Requirements for the top journal of a swivelling rope pulley, 80 a year. Heights z are from the mounting panel, x from the swivel axis toward the sheave.

- It turns in a bearing 12 x 24 x 6, which sits at z 112 to 118 in a fixed block with its underside at z 111.
- Two side plates, 16 mm apart, carry it. In each: an M4 screw at x -6, z 103.5; a 5 mm dowel at x 10, z 102.5; a 3 mm dowel at x -10, z 107.
- The sheave between the plates is 99 mm across, centred at x 50, z 66.
- A disc magnet, 6 x 3 mm and magnetised across its diameter, must turn with the journal on its axis. A fixed sensor reads it from above. Nothing may rise past z 120.5.
- Sideways load on the bearing: 170 N.
- Dry room.

The journal is turned in one piece with its head, so both share one axis. The material is 303 stainless: it machines easily, doesn't rust, and is practically non-magnetic, so the wall round the magnet doesn't short its field.

The journal is 12.01 mm across, pressed into the bearing's inner ring, and ends at z 119.5, 1 mm below the limit. Its end has a pocket 6.1 mm wide and 3 mm deep, which leaves 0.05 mm all round for glue. A 15 mm neck passes the block's underside and touches only the inner ring.

The head is 32 mm across, from z 98.5 to 110, and milled to 16 mm between flats for the plates. Screws clamp it; the two reamed dowel holes fix its angle and keep it in line with the journal below.

A 2.5 mm chamfer on the lower front corner clears the sheave, which would otherwise cut into it by 1 mm.

CAD program (CadQuery, mm):

```python
"""Upper pivot."""

import cadquery as cq

FIT, TIGHT, GLUE_GAP, LEAD_IN = 0.02, 0.01, 0.05, 0.5
ROPE = 1
B6901 = (12, 24, 6)
UPPER_BEARING = 112
PIVOT_D = 32
PIVOT_FRONT = 14
PIVOT_EASE = 2.5
PIVOT_SHOULDER = 15
CHEEK_GAP = 16
UPPER_HEAD = (98.5, 110)
UPPER_END = 119.5
ROLLER_R = 10 * ROPE
ROLLER_PIN = 5
ROLLER_AT = (ROLLER_R, 29.5)  # x, z of a rope roller on the lower journal's 5 mm dowel; the dowel here mirrors that one about the sheave's centre height
MAGNET = (6, 3)
SHEAVE_X = 50
SHEAVE_Z = 66
CHEEK_SCREW = (-56, 37.5)
CHEEK_DOWEL = (ROLLER_AT[0] - SHEAVE_X, SHEAVE_Z - ROLLER_AT[1])
CHEEK_PIN, CHEEK_PIN_AT = 3, (-60, 41)
PIVOT_SEAT = B6901[0] + TIGHT  # k5
UPPER_PIVOT_OUT = [(PIVOT_D, UPPER_HEAD[0]), (PIVOT_D, UPPER_HEAD[1]), (PIVOT_SHOULDER, UPPER_HEAD[1]), (PIVOT_SHOULDER, UPPER_BEARING),
                   (PIVOT_SEAT, UPPER_BEARING), (PIVOT_SEAT, UPPER_END - LEAD_IN), (B6901[0] - 1, UPPER_END)]


def half_section(outside):
    """The sketch of a turned piece."""
    points = [(0, outside[0][1])] + [(d / 2, z) for d, z in outside] + [(0, outside[-1][1])]
    return cq.Workplane("XZ").polyline(points).close()


def on_pivot(place, side_z):
    """A hole of the cheeks as (x, z) of a pivot; side_z is -1 for the lower one."""
    return SHEAVE_X + place[0], SHEAVE_Z + side_z * place[1]


# the flats of the head; the journal is slimmer and stays whole
flats = (
    cq.Workplane("XZ")
    .polyline([
        (-PIVOT_D, UPPER_HEAD[0]),
        (PIVOT_FRONT - PIVOT_EASE, UPPER_HEAD[0]),  # clears the sheave
        (PIVOT_FRONT, UPPER_HEAD[0] + PIVOT_EASE),
        (PIVOT_FRONT, UPPER_END + 1),
        (-PIVOT_D, UPPER_END + 1),
    ])
    .close()
    .extrude(CHEEK_GAP / 2, both=True)
)

pivot = half_section(UPPER_PIVOT_OUT).revolve(360, (0, 0, 0), (0, 1, 0)).intersect(flats)

# A screw from each side holds the head, and two dowels through both cheeks keep the journals in line.
cheek = cq.Workplane("XZ", origin=(0, -CHEEK_GAP / 2, 0))
for place, d in ((CHEEK_SCREW, 4), (CHEEK_DOWEL, ROLLER_PIN - FIT), (CHEEK_PIN_AT, CHEEK_PIN - FIT)):
    pivot = pivot.copyWorkplane(cheek).pushPoints([on_pivot(place, 1)]).hole(d, CHEEK_GAP)

pivot = (
    pivot.copyWorkplane(cq.Workplane("XY", origin=(0, 0, UPPER_END)))
    .pushPoints([(0, 0)])
    .hole(MAGNET[0] + 2 * GLUE_GAP, MAGNET[1])
)

result = pivot
```
